This is the rear end of a reducer's output cage. It holds the far ends of eight torque pins and runs in the rear bearing. z = 0 is its motor-side end.

- Bearing 17 x 26 x 5, inner ring pressed on, z = 0 to 5. Nothing turning may touch its outer ring, which starts at 23 mm, or the fixed boss round it, which ends at z = 5.
- Input needle bearing, 12 mm outside and 10 mm long, pressed in from z = 0.
- Pins: 3.998 mm, on a 23.5 mm circle once pressed. They must bottom at z = 6.3, which sets the cage's length.
- A gear disc runs from z = 10.15 upward.
- Fixed rollers leave a 32 mm circle free.

The worst pin carries up to 510 N. The bearing takes 390 N radially and 400 N toward the motor. Pins should be removable. It works in grease, and we make 1,000 a year.

The pins are pressed close to the rim, so strength decides the material: 42CrMo4, turned, drilled and hardened. Journal and needle seat are ground in one holding, and the pin holes are jig ground from them to keep all three true.

The flange is 31.6 mm across, 0.2 mm inside the rollers, leaving 2.07 mm outside each pin hole. It ends at z = 10.1, just short of the disc and just above the needle bearing. The holes are 3.98 mm, for a 0.018 mm press, and 3.8 mm deep. Their floor stops the pins at the right height, and a 2.5 mm hole through it lets a punch drive them out. The hole circle is 23.484 mm, since the press moves the pins outward.

A 20 mm step, 0.3 mm high, rests on the bearing's inner ring and keeps the flange off the outer one.

CAD program (build123d, mm):

```python
"""Support ring. The carrier's rear flange: pressed onto the pins until they bottom, and running in the rear bearing."""

from build123d import *

ADAPTER_T = 7.5
RING_T = 11
HOUSING_T = 23
PILOT_H = 2.5
EDGE = 0.2
LEAD_IN = 0.3
SIZE_CLASS = 0.002  # pins and rollers are sorted in these steps, and each set takes the largest that turn freely
PRESS = 0.018  # carrier pins, in jig-ground holes of the hardened flanges
SEAT_GRIP = 0.01  # N6 seats of the needle bearings
JOURNAL_GRIP = 0.005  # k5 journals of the carrier's two bearings
ECCENTRICITY = 0.5
DISC_T = 6
DISC_HOLE_D = 5
PLATE_T = 0.3
STACK_GAP = 0.05  # at each face of a disc
STACK_H = 2 * DISC_T + PLATE_T + 4 * STACK_GAP
CARRIER_D = 31.6
CARRIER_PINS, CARRIER_PCD = 8, 23.5
CARRIER_PIN_D = DISC_HOLE_D - 2 * ECCENTRICITY - SIZE_CLASS
CARRIER_PIN_L = 20  # sets the distance between the flanges
CARRIER_HOLE_D = CARRIER_PIN_D - PRESS
PRESS_SPREAD = 0.016  # the press swells both flanges, and the pins' circle grows by so much
CARRIER_HOLE_PCD = CARRIER_PCD - PRESS_SPREAD
KNOCK_OUT_D = 2.5  # behind each pin in the rear flange
ABUTMENT_D, ABUTMENT_H = 20, 0.3  # bears on the rear bearing's inner ring only
MAIN_W = 7
REAR_BORE = 17
REAR_W = 5
NEEDLE_D = 12
NEEDLE_W = 10
REAR_JOURNAL = REAR_BORE + JOURNAL_GRIP
NEEDLE_SEAT = NEEDLE_D - SEAT_GRIP
NEEDLE_SUNK = 0.1  # the rear cup lies under the flange's thrust face
SEAL_W = 3
PRELOAD_SHIM_T = 0.3
PIN_SHIM_T = 0.3
ROOT_R = 0.3
COLLAR_T = 4.5
COLLAR_GAP = 0.3
RING_Z = ADAPTER_T
HOUSING_Z = RING_Z + RING_T
INPUT_Z = 2.3  # clears the motor's pilot
REAR_Z = INPUT_Z + COLLAR_T + COLLAR_GAP
STACK_Z = REAR_Z + NEEDLE_W + NEEDLE_SUNK
CARRIER_Z = STACK_Z + STACK_H
PILOT_Z = HOUSING_Z + HOUSING_T + PILOT_H
SEAL_Z = PILOT_Z - SEAL_W
MAIN_Z = SEAL_Z - PRELOAD_SHIM_T - MAIN_W
CARRIER_T = MAIN_Z - PIN_SHIM_T - CARRIER_Z
SUPPORT_AT = REAR_W + ABUTMENT_H
SUPPORT_TOP = STACK_Z - REAR_Z
PIN_FLOOR_AT = CARRIER_Z + CARRIER_T - CARRIER_PIN_L - REAR_Z


def rims(builder, *circles):
    """The circular edges that have one of the given (diameter, height) pairs."""
    return [
        edge
        for edge in builder.edges().filter_by(GeomType.CIRCLE)
        if any(abs(2 * edge.radius - d) < 1e-4 and abs(edge.arc_center.Z - z) < 1e-4 for d, z in circles)
    ]


def stepped(*steps):
    """Half section of a stepped shaft or bore from z = 0; each step is (diameter, height of its end)."""
    points = [(0, 0)]
    for d, top in steps:
        points += [(d / 2, points[-1][1]), (d / 2, top)]
    with BuildSketch(Plane.XZ) as section:
        Polygon(*points, (0, points[-1][1]), align=None)
    return section.sketch


with BuildPart() as ring:
    revolve(stepped((REAR_JOURNAL, REAR_W), (ABUTMENT_D, SUPPORT_AT), (CARRIER_D, SUPPORT_TOP)), Axis.Z)
    fillet(rims(ring, (REAR_JOURNAL, REAR_W)), ROOT_R)
    chamfer(rims(ring, (CARRIER_D, SUPPORT_AT), (CARRIER_D, SUPPORT_TOP)), EDGE)
    Hole(NEEDLE_SEAT / 2)
    with Locations((0, 0, SUPPORT_TOP)):
        with PolarLocations(CARRIER_HOLE_PCD / 2, CARRIER_PINS):
            CounterBoreHole(KNOCK_OUT_D / 2, CARRIER_HOLE_D / 2, SUPPORT_TOP - PIN_FLOOR_AT)
    chamfer(rims(ring, (REAR_JOURNAL, 0), (NEEDLE_SEAT, 0), (CARRIER_HOLE_D, SUPPORT_TOP)), LEAD_IN)

result = ring.part
```
